- Back and sides of a floor console over a hydraulic pump. With its desk it lifts off upward for service. 12 a year, at low cost.
- Datum: floor, below the middle of the back (mm).
- Outside: 600 wide, 275 deep, 800 high with the desk.
- Desk: 2 mm sheet, joined permanently. Level for 60 from the back, then falling 30 degrees to the front, which it also closes.
- Floor tray at height 30; M5 threads in its side lips, 50 and 225 from the back, height 52.
- Right side, height 100: three M20 glands at 35, 70 and 105 from the back; two hoses at 152.5 and 207.5, whose end nuts need 40 mm grommets.
- Back: M20 gland 110 left of the middle, height 420.
- People lean on the desk. Splashes; truck drivers must notice the console.

Drivers have to see it, so it will be coated in a signal colour anyway. That makes stainless a waste, and plain DC01 sheet, 2 mm thick, is enough. The coating goes on after the desk is welded, so the seam is covered too.

Back and sides are one laser-cut sheet with two folds. There is no seam at the rear corners, and the U shape is stiff enough to stand alone while the desk is fitted. The sides' top edges follow the underside of the desk, level and then falling at 30 degrees, so the desk rests on them along its whole depth.

The lower edge ends 30 mm above the floor, clear of standing water. The hose holes are 40 mm, so a made-up hose passes with its nut. The four screw holes near the bottom are 7 mm for M5, because shell and tray are separate weldments. With those screws, the hoses and the cables out, the hood lifts off over the pump.

The part in CadQuery (millimetres):

```python
"""Console shell."""

import math
import cadquery as cq

WIDE = {4: 5.5, 5: 7, 6: 7.5}  # clearance holes that meet a weldment
GLAND_HOLE = 20.3
BAY_HOLE = 40
CONSOLE_W = 600
CONSOLE_DEEP = 275
CONSOLE_H = 800
CONSOLE_T = 2
DESK_FLAT = 60
DESK_SLOPE = 30
DESK_H = CONSOLE_H - (CONSOLE_DEEP - DESK_FLAT) * math.tan(math.radians(DESK_SLOPE))
CONSOLE_Z0 = 30
TRAY_SCREW_Y, TRAY_SCREW_Z = (-50, -225), CONSOLE_Z0 + 22
DIVIDER_AT = (170, -180)
HOLDING_AT = [(66, y, 92) for y in (27.5, -27.5)]
PORT_Z = 100
CONSOLE_PORTS = [(y, PORT_Z) for y in (-35, -70, -105, *[DIVIDER_AT[1] + p[1] for p in HOLDING_AT])]  # y, z in the right side: three cables, two hoses
PENDANT_PORT = (-110, 420)  # x, z in the back

half, t = CONSOLE_W / 2, CONSOLE_T
knee = -DESK_FLAT + t * math.tan(math.radians(DESK_SLOPE / 2))
front, top = t - CONSOLE_DEEP, CONSOLE_H - t
front_top = top - (knee - front) * math.tan(math.radians(DESK_SLOPE))

# the side outline across the full width, with the back bends rounded
shell = (
    cq.Workplane("YZ")
    .polyline([(0, CONSOLE_Z0), (0, top), (knee, top), (front, front_top), (front, CONSOLE_Z0)])
    .close()
    .extrude(half, both=True)
    .edges("|X")
    .edges(cq.selectors.BoxSelector((-1, front - 1, DESK_H - 10), (1, -DESK_FLAT / 2, CONSOLE_H)))
    .fillet(t)
    .edges("|Z and >Y")
    .fillet(2 * t)
)

# the inside, open at the front, top and bottom
inside = (
    cq.Workplane("XY", origin=(0, front, CONSOLE_Z0))
    .box(CONSOLE_W - 2 * t, -t - front, CONSOLE_H, centered=(True, False, False))
    .edges("|Z and >Y")
    .fillet(t)
)
shell = shell.cut(inside)

right = cq.Workplane("YZ", origin=(half, 0, 0))
glands = right.pushPoints(CONSOLE_PORTS[:3]).circle(GLAND_HOLE / 2).extrude(-t)
hoses = right.pushPoints(CONSOLE_PORTS[3:]).circle(BAY_HOLE / 2).extrude(-t)  # a made-up hose passes with its G3/8 nut
pendant = cq.Workplane("XZ").pushPoints([PENDANT_PORT]).circle(GLAND_HOLE / 2).extrude(t)
tray_screws = (
    cq.Workplane("YZ")
    .pushPoints([(y, TRAY_SCREW_Z) for y in TRAY_SCREW_Y])
    .circle(WIDE[5] / 2)
    .extrude(half, both=True)
)

result = shell.cut(glands).cut(hoses).cut(pendant).cut(tray_screws)
```
